A steel tube, 1.6 mm outside and 1.1 mm inside, is the moving air cylinder of a 10 µL pipette, and this part forms its upper end, without letting air escape between the two. With the tube's top as datum, an O-ring (0.8 mm inside, 0.8 mm cord) there seals a 0.9 mm piston wire; a guide tube stands on the part at 1.1 mm, its 2 mm bead reaching 0.35 mm down onto that ring, and its outer O-ring, in a 4 mm bore, rests on the part too; a spring of 3.3 mm outside and 0.4 mm wire pushes up at −3.7 mm. The whole moves 3.5 mm down in the bore, which narrows by 0.026 mm per mm below −2.7 mm; the spring gives 4 to 6 N, seal friction pulls the tube with at most 3 N, steam reaches 121 °C, and a year takes 40,000.

The joint to the tube must be airtight and the seal's seat must keep its size through steam. PEEK does the second. Injection moulding it over the tube does the first, as it shrinks onto the steel. It grips 3.7 mm of tube: 3 N over π × 1.6 × 3.7 = 18.6 mm² is 0.16 MPa.

The mould's pin shuts on the tube's end and forms the gland, 2.26 mm across and 1.1 mm deep. Round the wire that leaves (2.26 − 0.9) / 2 = 0.68 mm, a 15% squeeze of the cord. A 0.15 mm chamfer lets the ring in uncut.

The top is 3.85 mm across. Its gap of 0.075 mm a side to the bore is too small for the outer O-ring to slip into. Draft takes the foot down to 3.76 mm, which suits the narrowing bore: at full travel 0.06 mm a side is left. The foot is the spring's seat, so the gate lies in a notch 0.5 mm deep.

The model, in FreeCAD:

```python
"""Cylinder head. About the floor of its gland, where the cylinder tube ends."""

import math

import FreeCAD as App
import Part
from FreeCAD import Vector

DRAFT = 0.55
LEAN = math.tan(math.radians(DRAFT))
GATE_POCKET = 0.5  # sinks the gate's vestige below the spring's seat
CYLINDER_D = 1.6
HEAD_D = 3.85
HEAD_LENGTH = 4.8
HEAD_RECESS = 1.1
HEAD_GLAND_D = 2.26
GAP = 0.2


def block(x0, x1, y0, y1, z0, z1):
    """A box between two corners."""
    return Part.makeBox(x1 - x0, y1 - y0, z1 - z0, Vector(x0, y0, z0))


def bore(d, z0, z1, lean):
    """A core or stem with draft: d across at z0, wider toward z1, or narrower if lean is negative."""
    length = abs(z1 - z0)
    return Part.makeCone(d / 2, d / 2 + lean * length, length, Vector(0, 0, z0), Vector(0, 0, z1 - z0))


def mouth(d, z, way, size):
    """A lead-in at z for a bore of d that runs on up (way 1) or down (-1)."""
    return bore(d + 2 * size, z, z + way * (size + GAP), -1)


foot = HEAD_RECESS - HEAD_LENGTH
head = bore(HEAD_D, HEAD_RECESS, foot, -LEAN)
head = head.cut(Part.makeCylinder(CYLINDER_D / 2, HEAD_LENGTH + 2 * GAP, Vector(0, 0, foot - GAP)))
head = head.cut(Part.makeCylinder(HEAD_GLAND_D / 2, HEAD_RECESS + GAP))
head = head.cut(mouth(HEAD_GLAND_D, HEAD_RECESS, -1, 0.15))
head = head.cut(block(0, 2, -0.5, 0.5, foot, foot + GATE_POCKET))

result = head
Part.show(result)
```
